Job: carry a clutch's steel pressure plate on its shaft and turn it with the shaft.

The plate is 3 thick, 102 in diameter, with a 25.2 bore. The shaft is 15.85, with a round-ended key 4.76 wide and 12 long that stands 2.1 above the shaft. Count from the plate's friction side: the key runs from 2 to 14, and a lock nut, 24 across flats, presses at 18. The nut passes 870 N through to the plate, which must stay square to the shaft. A friction lining lies against the plate's front, so nothing may stand out there.

Slip torque is 13 N m. The hub must slide on over the key and follow the nut when the clutch is set. 3,000 a year, dry surroundings.

A turned hub welded to the plate gives a long, square seat that a 3 mm plate lacks by itself. Both therefore want weldable steel, here S355, blackened afterwards.

A 25 spigot, 3 long, centres the plate and ends flush with its front. The plate rests against the shoulder of the 30 body, which is 15 long, so the nut's force goes straight through. Total length is 18.

The keyway is broached right through after welding, so the hub can slide over the key. Its top is 10.1 from the axis, which leaves 4.9 of wall in the body and 2.4 in the spigot. The key carries 13 / 0.0079 = 1.6 kN. On its straight 7 mm of length and the 2.1 of height inside the hub that is some 110 MPa, well within S355.

The part in CadQuery (millimetres):

```python
"""Clutch hub."""

import cadquery as cq

JOURNAL = 15.875
HUB_CHAMFER = 0.5
CLUTCH_KEY = (4.76, 12, -145)


def keyway_top(bore, key):
    return round(bore / 2 + key / 2 - 0.2, 1)


key = CLUTCH_KEY[0]
bore, steps = JOURNAL, [(25, 3), (30, 15)]  # its bore, and its steps as (diameter, length)
(small_d, small_length), (large_d, large_length) = steps
length = small_length + large_length

# Steps of (diameter, length) along z, chamfered at both ends.
hub = (
    cq.Workplane("XY")
    .circle(small_d / 2)
    .extrude(small_length)
    .faces(">Z")
    .workplane()
    .circle(large_d / 2)
    .extrude(large_length)
    .faces("<Z or >Z")
    .edges()
    .chamfer(HUB_CHAMFER)
    .faces(">Z")
    .workplane()
    .hole(bore)
)

# The slot in a hub, toward +x.
keyway = cq.Workplane("XY").box(keyway_top(bore, key), key, length, centered=(False, True, False))

result = hub.cut(keyway)
```
